When power fails, a pin must drop between the arms of a star on a robot joint's motor shaft and hold the joint. Under power a small pull magnet keeps it up. Design the pin, which is also the magnet's plunger.

Zero is the underside of the cover that guides it; up is positive. The cover has a 5 mm hole from 0 to 3.5, where a wider pocket begins. The magnet stands in this pocket, with a 6.1 mm bore from 3.5 to 16.5. Above that, a spring 3 mm across presses down with 0.3 to 0.5 N. The star's top is at -1, and it is 1.5 or 2 mm thick. Raised, the pin may not stand below 0; dropped, it must reach through the star.

The magnet pulls with about 1.5 N. The star pushes sideways with up to 34 N. The motor has stopped before the pin drops. 10,500 a year.

Two diameters do the whole job. The shank is 4.96 mm, for a sliding fit in the cover's 5 mm hole; the head is 6 mm, for the magnet's 6.1 mm bore. The pin is thus guided at both ends.

The shank is 6.5 mm long. Raised, its tip is level with the cover's underside. Dropped by 3 mm, the shoulder lands on the pocket's floor at 3.5 and the tip stands at -3, level with the lower face of the thicker star. The shoulder is the stop, so the spring needs no other. The head is 10 mm long and reaches the top of the bore when raised.

Side load is harmless to the steel: 34 N at 2 mm below the guide bends the shank with 68 Nmm, or 5.7 MPa. So the steel can be chosen for other reasons. It must be magnetic and quick to turn, and 11SMnPb30 is both. At 10,500 a year the pin comes complete off a bar lathe, with 0.3 mm chamfers, and is then tumbled and oiled.

Side load does hold the dropped pin fast. The star presses on it with 34 N, the cover's lower edge with 39 N and the magnet's bore, at the head's top, with 5 N. At a friction of 0.1 that takes 8 N to overcome, and the magnet has 1.5 N. So the motor must take the load off the pin before the magnet lifts it.

The part in CadQuery (millimetres):

```python
"""Brake pin. Stands on its tip. Its thick end is the magnet's plunger, and the magnet's bore is its second guide."""

import cadquery as cq

SLIP = 0.04
COVER_T = 4
COVER_SPIGOT = 1.5
PIN_D = 5
PLUNGER = (6, 10)
PIN_STROKE = 3
MAGNET_SUNK = 2


shank = COVER_T + COVER_SPIGOT - MAGNET_SUNK + PIN_STROKE
result = (
    cq.Workplane("XY")
    .circle((PIN_D - SLIP) / 2)
    .extrude(shank)
    .faces(">Z")
    .workplane()
    .circle(PLUNGER[0] / 2)
    .extrude(PLUNGER[1])
    .faces("<Z or >Z")
    .edges()
    .chamfer(0.3)
)
```
